Each of the three pinion shafts in a robot's forearm runs in sealed ball bearings of 15 × 32 × 9 mm, and this part keeps two of them 37 mm apart, face to face. The shaft is Ø15.01 there, the bearings' inner rings reach out to Ø20.4 with the seals beyond, and a 1 mm clip in a 1.1 mm groove holds the whole row against a shoulder. The spur teeth give no thrust, the shafts turn at 300 rpm in a dry bore of Ø32, and a year's output takes 900 parts.

Only the inner rings may be touched, as the spacer turns with the shaft. An outside diameter of 19 mm stays inside their Ø20.4 and clear of the seals. The bore of 15.1 mm slips over the shaft, which leaves a wall of almost 2 mm; with no thrust to carry, that is ample.

The length is the size that matters. The clip's groove has only 0.1 mm to spare, so a spacer longer than that would keep the clip out. It is turned to 37 mm, with any error on the short side.

C45 bar, turned and parted off, needs neither hardening nor grinding. Chamfers of 0.4 mm clear the corners of the rings.

CAD program (build123d, mm):

```python
"""Bearing spacer."""

from build123d import *

EDGE = 0.4  # turned edges
PINION_BEARING = (15, 32, 9)
SPACER_L = 37


def section(outline):
    return Face(Wire.make_polygon([(r, 0, z) for r, z in outline]))


def broken(outline, edge=EDGE):
    """A turned outline with its square outer corners chamfered."""
    turn = sum(a[0] * b[1] - a[1] * b[0] for a, b in zip(outline, outline[1:] + outline[:1]))
    out = []
    for k, p in enumerate(outline):
        a, b = Vector(outline[k - 1]) - Vector(p), Vector(outline[(k + 1) % len(outline)]) - Vector(p)
        if p[0] and abs(a.dot(b)) < 1e-6 and b.cross(a).Z * turn > 0 and min(a.length, b.length) > 1.9 * edge:
            out += [(p[0] + v.X / v.length * edge, p[1] + v.Y / v.length * edge) for v in (a, b)]
        else:
            out.append(p)
    return out


def turn(outline, grooves=(), edge=EDGE):
    revolve(section(broken(outline, edge)), Axis.Z)
    for g in grooves:
        revolve(section([(g.floor, g.z0), (g.mouth, g.z0), (g.mouth, g.z1), (g.floor, g.z1)]), Axis.Z, mode=Mode.SUBTRACT)


def sleeve(inner, outer, length):
    return [(inner / 2, 0), (outer / 2, 0), (outer / 2, length), (inner / 2, length)]


SPACER = sleeve(PINION_BEARING[0] + 0.1, PINION_BEARING[0] + 4, SPACER_L)

with BuildPart() as p:
    turn(SPACER)

result = p.part
```
